- Closes the open end of a pivot's boss in a vacuum robot and clamps the bearings' outer rings inside it.
- Zero is the top of those rings, which are 26 across in a 26 bore.
- The boss, 39 across: the bore opens at 4.1 into a recess 36.8 wide, which opens at 6 to the full width. Three M2 threads start at 4.1, on a 32.5 circle.
- Nothing may rise above 7.5, because other links pass close by.
- A disc 19.5 across, rising to 3.5, belongs to the other half of the pivot and must turn freely.
- Ring widths vary: up to 0.25 under nominal for the pair.
- About 15 N along the axis and 2.3 N m of tilt. Four to a robot, 1,200 a year.

The bearings lie 4.1 below the boss's floor, so the cap carries a skirt down to them: 22.5 inside, 25.9 outside. That meets only the outer rings and leaves 1.5 round the turning disc, with 1 mm above it.

To be sure that the screws clamp bearings and not the boss, the cap stands 0.4 off both steps in the boss. A pair that is 0.25 narrow still leaves 0.15.

The plate is 3 thick out to 36.5, where the M2 screws pull, and thins to 1.1 at the 39 rim that covers the boss. Countersunk heads keep the top flush at 7.5. Even if all the tilt came on the cap, the worst of three M2 would carry 4 × 2.3 / (3 × 0.0325) + 5 = 100 N, or about 50 MPa.

It is turned from 304 bar and parted off, then faced and countersunk. Stainless needs no coating that could flake near wafers.

CAD program (CadQuery, mm):

```python
"""Pivot cap. Heights count from the face that the pivot's pin is screwed to: the brief's zero, the top of the rings, is at STACK_TOP, 17.5."""

import cadquery as cq

BREAK = 0.3
PILOT = 0.1
CLAMP_GAP = 0.4  # a piece that clamps a bearing pair stands this clear of every other face; a pair may be 0.25 under its width
CLEAR = {2: 2.4, 3: 3.4, 4: 4.5, 5: 5.5, 6: 6.6}
FLAT_HEAD = 2.24  # ISO 10642: head over thread diameter

LINK_W, LINK_GAP, LINK_H = 39, 1, 24
PIVOT_TOP = LINK_GAP + LINK_H
PIVOT_CAP_T = 1.5
PIVOT_CAP_SPOTS = (16.25, 60, 360, 3)  # radius, start angle, full angle, count
PIVOT_CAP_Z = PIVOT_TOP - PIVOT_CAP_T
CAP_BOSS_D, CAP_BOSS_Z = 36.5, PIVOT_TOP - 3  # the cap is thicker under its screws, which clamp the outer rings through it
PIVOT_OD, PIVOT_W = 26, 5  # 71803, a back-to-back pair that is ground for its preload, on h6 in H7
PIVOT_Z = 7.5
PIVOT_LAND_D = 23.5
STACK_TOP = PIVOT_Z + 2 * PIVOT_W

land_r = (PIVOT_LAND_D - 1) / 2
pilot_r = (PIVOT_OD - PILOT) / 2
boss_r = CAP_BOSS_D / 2
rim_r = LINK_W / 2

# The turned profile, as (radius, z)
PIVOT_CAP = [
    (0, CAP_BOSS_Z),
    (land_r, CAP_BOSS_Z),
    (land_r, STACK_TOP),
    (pilot_r - BREAK, STACK_TOP),
    (pilot_r, STACK_TOP + BREAK),
    (pilot_r, CAP_BOSS_Z),
    (boss_r - BREAK, CAP_BOSS_Z),
    (boss_r, CAP_BOSS_Z + BREAK),
    (boss_r, PIVOT_CAP_Z + CLAMP_GAP),
    (rim_r, PIVOT_CAP_Z + CLAMP_GAP),
    (rim_r, PIVOT_TOP - BREAK),
    (rim_r - BREAK, PIVOT_TOP),
    (0, PIVOT_TOP),
]

cap = cq.Workplane("XZ").polyline(PIVOT_CAP).close().revolve(360, (0, 0), (0, 1))
cap = (
    cap.faces(">Z")
    .workplane(origin=(0, 0, PIVOT_TOP))
    .polarArray(*PIVOT_CAP_SPOTS)
    .cskHole(CLEAR[2], FLAT_HEAD * 2, 90)
)

result = cap
```
